The open end of an air cylinder must be closed against 7 bar, and 10.5 bar on test, in 1,500 units a year. The closure lies in a 22 H9 bore, between a shoulder with a 21 mm opening and a circlip 4.1 mm behind it; from the shoulder the bore is plain for 3.1 mm, then flares into the circlip groove. An O-ring 19 x 1.5 makes the seal, and the piston's rubber cushion, 13 mm across, lands on the middle of the inner face with an estimated 0.7 kN.

A plain disc is enough, since the circlip holds it and nothing passes through. It is turned from 6061 bar and anodised. It is 4 mm thick, which leaves 0.1 mm of play, and 21.94 mm across, to slide into the bore.

The landing is the worst load. Treated as a flat plate held at its rim, the disc sees about 63 N mm per mm of width, and 6 x 63/4² = 24 MPa, a small part of what 6061-T6 bears.

The O-ring groove is 19.6 mm in diameter and 2 mm wide, so the cord is squeezed by about a fifth. It sits off centre, with the narrow 0.8 mm land toward the piston. Pressed back on the circlip, the groove then ends 0.1 + 0.8 + 2 = 2.9 mm from the shoulder, still in the plain bore. Turned round, it would end at 3.3 mm, on the flare. The fitter must therefore put the narrow land in first.

CAD program (build123d, mm):

```python
"""Cap. Along z from the face that meets the body's shoulder and stops the piston."""

from build123d import *

CAP_D = 22  # the H9 bore; the cap is smaller by CAP_FIT
CAP_T, CAP_LAND, CAP_EDGE = 4, 0.8, 0.15  # the narrow land faces the piston
CAP_FIT = 0.06
CAP_GROOVE_D = 19.6
CAP_GROOVE_W = 2
UP = (Align.CENTER, Align.CENTER, Align.MIN)

with BuildPart() as cap:
    Cylinder((CAP_D - CAP_FIT) / 2, CAP_T, align=UP)
    chamfer(cap.edges().filter_by(GeomType.CIRCLE), CAP_EDGE)
    with BuildSketch(Plane.XZ):
        with Locations((CAP_GROOVE_D / 2, CAP_LAND)):
            Rectangle(CAP_D, CAP_GROOVE_W, align=(Align.MIN, Align.MIN))
    revolve(axis=Axis.Z, mode=Mode.SUBTRACT)

result = cap.part
```
